- Outer skin round the front half of a low indoor robot, hiding castors and wheels; visible, and knocked by feet and carts.
- Datum: floor and robot's centre, front toward −y.
- Above it the deck overhangs: 500 mm wide, front edge at y = −375, corners of radius 100. The deck should meet obstacles first.
- A flat ledge, top at z = 130.5, closes the skirt's upper edge across the front and round the corners, back to y = −253.5. Behind that the edge is free.
- Frame walls: outer faces at x = ±237.5, with M4 threads at y = −25 and −185, z = 90. Both parts are welded and may be 1 mm out.
- The rear skin begins at y = 0.25.
- Castors at (±126, −270) sweep a radius of 70 mm.
- 300 a year.

This is a long band bent round two corners. At 480 mm wide and with its front at y = −367, it stays 10 mm inside the deck at the sides and 8 mm in front, so the deck touches first. Outer corners of 95 mm follow the deck's and keep well clear of the castors.

The legs stand 1 mm off the frame walls. That takes up welding errors, and thin washers fill the gap where the screws pull. The legs run about 270 mm back from the corners and are springy enough to be drawn in. Each has two 6.5 mm holes, at y = −25 and −185. Holes of 4.5 mm would leave an M4 screw only 0.25 mm of play each way, so with the parts 1 mm out it could miss its thread. These leave 1.25 mm. They take 12 mm washers under the heads and screws 8 mm long.

The band is 106.5 mm high, from z = 24, level with the frame's underside, up to the ledge's top. The castors' wheels are 75 mm high, and a band that ended at z = 73 would leave them in view. This one hides all but their lowest 24 mm, which is the robot's ground clearance. I ask the rear skin's designer to bring its lower edge down to z = 24 too, and to move its cut-back corners 5 mm outward. Where they are, they pass 70 mm from the rear castors' pivots, and the wheels would rub on them. The ledge is welded inside it and stiffens the long upper edge against knocks.

I use 1.5 mm DC01, which rolls and welds well. The strip is laser cut with its holes, both corners are rolled, and it is powder coated after welding. The model below lacks the ledge.

The part in CadQuery (millimetres):

```python
"""Front skirt. Its lower edge is z = 0 here, 24 above the floor; x and y are the robot's."""

import cadquery as cq

DECK_L = 750
SKIN, SEAM = 1.5, 0.5
BODY_X, BODY_Y, SKIRT_R = 240, 367, 95
SKIRT_Z = 24  # level with the frame's underside, to hide the castors
LEDGE_Z = 130.5
SKIRT_FIX = [(25, 90), (185, 90)]  # y, z on the skirts' springy legs
SKIRT_HOLE = 6.5  # an M4 screw finds its thread with the parts 1 mm out; 12 mm washers under the heads


def block(x, y, r):
    """A block from the seam to -y, as high as the skirt, with its two front corners rounded."""
    return (
        cq.Workplane("XY", origin=(0, -y, 0))
        .box(2 * x, y - SEAM / 2, LEDGE_Z - SKIRT_Z, centered=(True, False, False))
        .faces("<Y")
        .edges("|Z")
        .fillet(r)
    )


skirt = block(BODY_X, BODY_Y, SKIRT_R).cut(block(BODY_X - SKIN, BODY_Y - SKIN, SKIRT_R - SKIN))

holes = (
    cq.Workplane("YZ")
    .pushPoints([(-y, z - SKIRT_Z) for y, z in SKIRT_FIX])
    .circle(SKIRT_HOLE / 2)
    .extrude(DECK_L, both=True)
)

result = skirt.cut(holes)
```
